A servo motor lies inside a robot's cast aluminium wrist and drives a gear train outside it. This part holds the motor in the wall. Heights count outward from the wall's machined face.

- The wall has a Ø150 seat, 10 deep, and six M6 threads on Ø165.
- Motor: 9 kg, Ø138 over its corners, with a Ø95 spigot and four M8 screws on Ø115 through its 12 mm flange. Its shaft is 45 long.
- The pinion on the shaft must lie from 38 to 58. Its outer face stands 1 beyond the shaft's end.
- The foot of the next gear's pin, Ø60, stands 126 from the motor's axis.
- Peak motor torque is 30 N m, which puts 830 N on the pinion.
- Motor and flange go in together from outside.
- 300 a year.

The pinion fixes the motor's height. Its outer face is at 58, and the shaft's 45 and the 1 mm overhang bring the motor's face to 12. So the motor hangs from the underside of a web, inside a Ø142 recess that clears its corners, and its shaft comes out through a Ø95 bore that also centres it.

The four M8 threads start at 12 and their holes run to nearly 33. The middle is therefore raised to 35 as a Ø140 boss, still 3 short of the gears. Round it the flange is only 25 thick, where the six M6 heads sit.

The outside is Ø180, 6 mm clear of the next pin's foot. A Ø149.8 spigot, 7 long, drops into the wall's seat.

All faces are round about one axis, so it is turned from hollow bar and drilled. 6061-T6 keeps weight off the wrist, and the load is small.

CAD program (CadQuery, mm):

```python
"""J5 motor flange."""

import cadquery as cq

WIDE_SLIP = 0.2
PITCH = {3: 0.5, 4: 0.7, 5: 0.8, 6: 1, 8: 1.25, 10: 1.5, 12: 1.75, 16: 2, 20: 2.5}
TAP_DRILL = {3: 2.5, 4: 3.3, 5: 4.2, 6: 5, 8: 6.8, 10: 8.5, 12: 10.2, 16: 14, 20: 17.5}
CLEAR = {3: 3.4, 4: 4.5, 5: 5.5, 6: 6.6, 8: 9, 10: 11, 12: 13.5, 16: 17.5, 20: 22}

# AC servo motor 108 mm: its flange bears on the web at z = 12 and its shaft points to +z.
SMALL_MOTOR_SPIGOT, SMALL_MOTOR_CIRCLE, SMALL_MOTOR_SCREW = 95, 115, 8

J5_MOTOR_H = 12
CARTRIDGE_PILOT = 150
J5_FLANGE_T, J5_FLANGE_BOSS = 25, 35

pilot_r = (CARTRIDGE_PILOT - WIDE_SLIP) / 2
spigot_r = SMALL_MOTOR_SPIGOT / 2

# (radius, height), with the chamfers drawn in
J5_FLANGE_PROFILE = [
    (71, -7),
    (pilot_r - 1, -7), (pilot_r, -6),
    (pilot_r, 0),
    (89.5, 0), (90, 0.5),
    (90, J5_FLANGE_T - 1), (89, J5_FLANGE_T),
    (70, J5_FLANGE_T),
    (70, J5_FLANGE_BOSS - 1), (69, J5_FLANGE_BOSS),
    (spigot_r + 0.5, J5_FLANGE_BOSS), (spigot_r, J5_FLANGE_BOSS - 0.5),
    (spigot_r, J5_MOTOR_H + 1), (spigot_r + 1, J5_MOTOR_H),
    (71, J5_MOTOR_H),
]

flange = cq.Workplane("XZ").polyline(J5_FLANGE_PROFILE).close().revolve(360, (0, 0), (0, 1))

# Clearance holes for the flange screws
clearance_holes = (
    cq.Workplane("XY", origin=(0, 0, -1))
    .polarArray(165 / 2, 30, 360, 6)
    .circle(CLEAR[6] / 2)
    .extrude(J5_FLANGE_T + 2)
)

# Tapped holes for the motor screws, drilled upwards from the web
thread = 15
depth = thread + 3 * PITCH[SMALL_MOTOR_SCREW]
r, core = SMALL_MOTOR_SCREW / 2, TAP_DRILL[SMALL_MOTOR_SCREW] / 2
tapped_hole = (
    cq.Workplane("XZ")
    .polyline([(0, -0.5), (r, -0.5), (r, thread), (core, thread), (core, depth), (0, depth + 0.6 * core)])
    .close()
    .revolve(360, (0, 0), (0, 1))
    .val()
)
tapped_holes = (
    cq.Workplane("XY", origin=(0, 0, J5_MOTOR_H))
    .polarArray(SMALL_MOTOR_CIRCLE / 2, 45, 360, 4)
    .eachpoint(lambda loc: tapped_hole.moved(loc), useLocalCoordinates=True)
)

result = flange.cut(clearance_holes).cut(tapped_holes)
```
